The last motor of a robot arm rides in the wrist, which swings 135° each way. Its leads wind up and unwind round this part, which turns with the wrist.

Measured along the swing axis, from the motor's side face outward:
- Socket block on the motor: 18 × 32 mm, 4 mm high, centred on the axis, the long side across the wrist's nose line. Two plugs on it reach 15 mm and must not shake loose.
- The wrist's opening is 61 mm wide up to 9 mm. From 9 to 30 mm a fixed steel ring of 42 mm bore surrounds the part; its inner end is 50 mm across.
- Three flat leads, up to 8 × 2 mm, wind between 34 and 55 mm, at radii of 17 to 30 mm. They enter from the nose's side and need strain relief before the plugs. Two end in the plugs; the third, the earth lead, runs on past them and leaves close to the motor's side face, toward the nose, for a screw in the wrist.
- A cover lies at 61.8 mm.
- The leads are connected first. No tools to fit it; 300 a year.

Everything that holds this spool is already there. A rectangular hole in its foot fits over the socket block and makes it turn with the motor. The foot is 48 mm across and 8.6 mm high, so the steel ring shuts it in with 0.4 mm of play. No screw is needed.

Through the ring it is a 41 mm tube, which keeps the leads off the steel. Inside, a chamber ends in a step 15.4 mm from the motor, just over the plugs, and keeps them in. Further out the spool narrows to a 32 mm hub for the windings and ends at 57 mm.

A 9 mm slot along the whole length lets it slide on over leads that are already connected, and lets the earth lead out at the foot; its edges are rounded where they turn in. Inside the hub stands a notched tongue, to which a cable tie holds the leads.

The chamber is wider than the openings at both its ends, so a mould would need a collapsing core. Printed in PA12, with walls down to 2 mm, it needs no tool.

CAD program (CadQuery, mm):

```python
"""Cable spool."""

import cadquery as cq

TIE_W = 4.8
TIE_NOTCH = 2
WRIST_BEARING = (50, 65, 7)
SPOOL_FOOT_D, SPOOL_D, SPOOL_HUB_D, SPOOL_WALL, SPOOL_SLOT, SPOOL_PLAY = 48, 41, 32, 2, 9, 0.4
SPOOL_TIE, SPOOL_BUNDLE, SPOOL_TONGUE, SPOOL_NECK, SPOOL_END = 28, 4, 6, 29, 57  # tie, neck and end are measured from the motor's side; the bundle's is a radius, the tongue's the width of its neck
WRIST_W = 72
MOTOR_SQUARE = 40
PLUG_SIZE = (18, 14, 11)
PLUG_PITCH = 16
SOCKET_HIGH = 4

foot, tube, hub = SPOOL_FOOT_D / 2, SPOOL_D / 2, SPOOL_HUB_D / 2
trunnion = WRIST_W / 2 - WRIST_BEARING[2] - MOTOR_SQUARE / 2 - SPOOL_PLAY
plugs, tongue = SOCKET_HIGH + PLUG_SIZE[2] + SPOOL_PLAY, -SPOOL_BUNDLE - SPOOL_WALL
outside = [(foot, 0), (foot, trunnion), (tube, trunnion), (tube, SPOOL_NECK - 5), (hub, SPOOL_NECK), (hub, SPOOL_END)]
inside = [(tube - SPOOL_WALL, SOCKET_HIGH), (tube - SPOOL_WALL, plugs), (hub - SPOOL_WALL, plugs), (hub - SPOOL_WALL, SPOOL_END)]

spool = (
    cq.Workplane("XZ")
    .polyline([(0, SOCKET_HIGH), (0, 0), *outside, *inside[::-1]])
    .close()
    .revolve(360, (0, 0), (0, 1))
)
socket_opening = cq.Workplane("XY").box(
    PLUG_SIZE[0] + SPOOL_PLAY, 2 * PLUG_PITCH + SPOOL_PLAY, SOCKET_HIGH, centered=(True, True, False)
)
slot = cq.Workplane("XY").box(foot, SPOOL_SLOT, SPOOL_END, centered=(False, True, False))
spool = spool.cut(socket_opening).cut(slot)
spool = (
    spool.edges("|Z")
    .filter(lambda e: e.Center().z > SPOOL_NECK and abs(abs(e.Center().y) - SPOOL_SLOT / 2) < 0.01)
    .fillet(0.8)
)

# a tongue for the tie, on a step
tie_tongue = cq.Workplane("XY", origin=(tongue, 0, plugs)).box(
    SPOOL_WALL, SPOOL_TONGUE + 2 * TIE_NOTCH, SPOOL_TIE + TIE_W - plugs, centered=(False, True, False)
)
notches = (
    cq.Workplane("YZ", origin=(tongue, 0, SPOOL_TIE))
    .pushPoints([(side * (SPOOL_TONGUE / 2 + TIE_NOTCH), 0) for side in (-1, 1)])
    .rect(2 * TIE_NOTCH, TIE_W + 1)
    .extrude(SPOOL_WALL)
)
step = cq.Workplane("XY", origin=(-hub, 0, plugs)).box(
    hub + tongue, SPOOL_TONGUE + 2 * TIE_NOTCH, 3 * SPOOL_WALL, centered=(False, True, False)
)

result = spool.union(tie_tongue.cut(notches)).union(step)
```
